This is the visible top of an indoor transport robot whose load plate rises and falls above it. It keeps hands and dust off the lift and carries no load.

Heights are from its lower edge, positions from the robot's centre. It stands on a flat panel 500 mm square with corner radius 105. The panel is screwed from below to eight blocks, 16 mm high, which are glued inside the cover's upright walls at the lower edge, two to a side. The lift comes up through its middle: a skirt 228 mm square, corner radius 32, moves up and down there, and the cover must lift off over a 194 mm square carriage. A rubber ring, 245 square with corner radius 40, closes the top at height 131; its spigot, 238 square, goes 6 mm inside.

The load plate is 400 wide (x) and 430 long, with its underside at 147 when lowered. Two push buttons with 12 mm threads sit 28 apart on the +x side, and must be reachable with the plate down. White, wipeable, 300 a year.

A light, smooth hood half a metre across, at 300 a year, is a job for vacuum forming. I use white ABS, with a finished wall of 3 mm, in a hollow tool.

Deck and pedestal are one piece, so there is no seam to catch dirt. The upright walls have 1 degree of draft. The pedestal runs into the deck with a 55 mm flare, because a sharp inside corner would thin the sheet. A 23 mm bevel with 5 mm blends does the same for the outer edge.

The neck is 245 mm square outside at its top and 239 inside: that clears the skirt by 5.5 mm a side and takes the ring's spigot with 0.5 mm for glue. The deck lies at 63, which leaves 84 mm under the lowered plate. The buttons' 12.2 mm holes are at x = 208, outside the plate's edge at 200.

After forming, rim and neck are trimmed and the two holes drilled.

The model, in CadQuery:

```python
"""Upper cover, drawn where it sits in the robot: z = 0 is the floor, its lower edge is at z = 220 (COVER_Z), and the panel under it starts at 214 (SEAM)."""

import math
import cadquery as cq

BASE, CORNER = 500, 105  # plan at the seam
WALL, DRAFT = 3, 1  # draft on the upright walls
SEAM = 214
ROOF_T = 6
DECK, BEVEL, BLEND, TRIM_PLAY = 283, 23, 5, 0.1
NECK, NECK_R, FLARE, NECK_TOP = 245, 40, 55, 351
BUTTON_HOLE = 12
BUTTON_X = 208
BUTTON_PITCH = 28
SLOPE = math.tan(math.radians(DRAFT))
CORNER_AT = BASE / 2 - CORNER
COVER_Z = SEAM + ROOF_T
SIDES = (1, -1)  # either way from the middle


def half_width(z):
    """The skin's half width at height z."""
    return BASE / 2 + (SEAM - z) * SLOPE


BUTTONS = [(BUTTON_X, s * BUTTON_PITCH / 2) for s in SIDES]


def pad(w, r, z0, z1):
    outline = cq.Sketch().rect(w, w).vertices().fillet(r)
    return cq.Workplane("XY", origin=(0, 0, z0)).placeSketch(outline).extrude(z1 - z0, taper=DRAFT)


def skin(inset, z0, z1):
    """The body's drafted outside between two heights, or what lies `inset` inside it."""
    half = half_width(z0) - inset
    return pad(2 * half, half - CORNER_AT, z0, z1)


def hood(inset, z0, z1):
    """Upper cover with its bevel and flared pedestal."""
    deck, grow = DECK - inset, (NECK_TOP - DECK + inset) * SLOPE - inset
    return (
        skin(inset, z0, deck)
        .edges(">Z")
        .chamfer(BEVEL - inset * (2 - math.sqrt(2)))
        .edges()
        .filter(lambda e: e.Center().z > DECK - 2 * BEVEL + 10 and abs(e.startPoint().z - e.endPoint().z) < 0.1)
        .fillet(BLEND - inset)
        .union(pad(NECK + 2 * grow, NECK_R + grow, deck, z1))
        .edges()
        .filter(lambda e: abs(e.Center().z - deck) < 0.1 and math.hypot(e.Center().x, e.Center().y) < NECK * 0.7)
        .fillet(FLARE + inset)
    )


def make_upper_cover():
    trim = (
        cq.Workplane("XY", origin=(0, 0, COVER_Z + TRIM_PLAY))
        .rect(2 * BASE, 2 * BASE)
        .extrude(NECK_TOP - COVER_Z - 2 * TRIM_PLAY)
    )
    button_holes = (
        cq.Workplane("XY", origin=(0, 0, DECK - 2 * WALL))
        .pushPoints(BUTTONS)
        .circle((BUTTON_HOLE + 0.2) / 2)
        .extrude(2 * WALL + 1)
    )
    return (
        hood(0, COVER_Z, NECK_TOP)
        .intersect(trim)
        .cut(hood(WALL, COVER_Z - 1, NECK_TOP + 1))
        .cut(button_holes)
    )


result = make_upper_cover()
```
